A 21 kg exoskeleton with 4 kg of props rests on the wearer's shoulders through two arched metal saddles, and this part goes between saddle and shoulder. The saddle's inner face has a radius of 73 mm over 90°, then a straight leg of 25 mm at each end, and is 56 mm wide; a rivet head 8.4 mm across and 1.7 mm high stands on the middle of each leg. Each side carries 123 N, average pressure must stay under 20 kPa, and sweat must not soak in. Four are needed a year.

Sweat rules out open foam, so the pad is closed-cell sheet, cut flat, then warmed and set to the saddle's arch. At four a year a moulded pad would never repay its mould.

It is 10 mm thick, which buries the 1.7 mm rivet heads. It is 60 mm wide with 27 mm legs, 2 mm past the saddle on every edge, so the metal rim can't reach the shoulder. The corners are rounded to 8 mm.

The inner face has a radius of 63 mm. Seen from above it covers 2 × (63 + 27) × sin 45° = 127 mm by 60 mm, and 123 N on that is 16 kPa. The set arch lies against the saddle without springing off, so glue alone can hold it.

The part in build123d (millimetres):

```python
"""Shoulder pad."""

from build123d import *

YOKE_BEND = 45
SADDLE_RADIUS, SADDLE, SADDLE_WIDTH, SADDLE_LEG = 75, 2, 56, 25
PAD, PAD_RIM, PAD_CORNER = 10, 2, 8


def arch(radius, thickness, width, leg, corner):
    """A strip bent round the Z axis with its crown on +X, and a straight leg at each end; radius is its outer one."""
    with BuildPart() as strip:
        with BuildSketch(Plane.XZ.rotated((0, 0, -YOKE_BEND))):
            with Locations((radius - thickness / 2, 0)):
                Rectangle(thickness, width)
        revolve(axis=Axis.Z, revolution_arc=2 * YOKE_BEND)
        with BuildSketch(Plane.YZ.rotated((0, 0, YOKE_BEND)).offset(radius)) as flat:
            Rectangle(leg, width, align=(Align.MIN, Align.CENTER))
            fillet(flat.vertices().group_by(Axis.X)[-1], corner)
        mirror(extrude(amount=-thickness), Plane.XZ)
    return strip.part


with BuildPart() as pad:
    add(arch(SADDLE_RADIUS - SADDLE, PAD, SADDLE_WIDTH + 2 * PAD_RIM, SADDLE_LEG + PAD_RIM, PAD_CORNER))

result = pad.part
```
